Job: hold the upper end of the torsion bar that shuts a refrigerator door, and let the fitter wind it.

The bar is 3.2 mm square and stands on the hinge axis. Its lower end turns with the door. With the door shut it must hold a quarter turn of twist, 1.2 N m; with the door fully open it reaches 2.7 N m. There must be no play on the square.

Datum: hinge axis, at the top face of the fixed hinge plate.
- The hinge plate has an M4 thread 36 mm behind the axis.
- A bolt head, 8 mm across flats, sits 56 mm behind the axis.
- The cap's side wall is 11 mm outboard of the axis, and its cover 37 mm above the plate.
- The bar ends 5 mm above the plate.

It works in dry room air inside the cap, for years of daily door openings. We build 3,000 refrigerators a year with one each.

The lever lies flat on the hinge plate and is as thick as the bar's projection, 5 mm. It is cut from S355 plate.

The square hole is broached to 3.12 mm, 0.08 mm under the bar, so the bar is pressed in and has no play. If only half of each flat carries, 2.7 N m gives a peak pressure of 2,715 / (3.2² × 5 / 3) = 159 MPa, well below yield.

A 4.5 mm hole, 36 mm from the square, meets the M4 thread. The lever goes in a quarter turn away from its final place. The fitter swings it back with about 1.2 / 0.036 = 33 N, then puts in the screw, which later holds 75 N at most.

The outline is a plain slot shape, 16 mm wide and 52 mm long. That leaves 3 mm to the cap's side wall and about 7 mm to the bolt head.

CAD program (FreeCAD, mm):

```python
"""Closer lever. Pressed on the bar. It goes in pointing left, is swung back to wind the bar, and is screwed to the top hinge."""

import FreeCAD as App
import Part
from FreeCAD import Vector

PLATE_T = 5
M4_CLEAR = 4.5
BAR = 3.2
LEVER_L = 36
LEVER_SOCKET = BAR - 0.08

r = 16 / 2
outline = Part.Wire([
    Part.LineSegment(Vector(r, 0, 0), Vector(r, LEVER_L, 0)).toShape(),
    Part.Arc(Vector(r, LEVER_L, 0), Vector(0, LEVER_L + r, 0), Vector(-r, LEVER_L, 0)).toShape(),
    Part.LineSegment(Vector(-r, LEVER_L, 0), Vector(-r, 0, 0)).toShape(),
    Part.Arc(Vector(-r, 0, 0), Vector(0, -r, 0), Vector(r, 0, 0)).toShape(),
])
lever = Part.Face(outline).extrude(Vector(0, 0, PLATE_T))

socket = Part.makeBox(LEVER_SOCKET, LEVER_SOCKET, PLATE_T + 2,
                      Vector(-LEVER_SOCKET / 2, -LEVER_SOCKET / 2, -1))
hole = Part.makeCylinder(M4_CLEAR / 2, PLATE_T + 2, Vector(0, LEVER_L, -1))

result = lever.cut(socket).cut(hole)
Part.show(result)
```
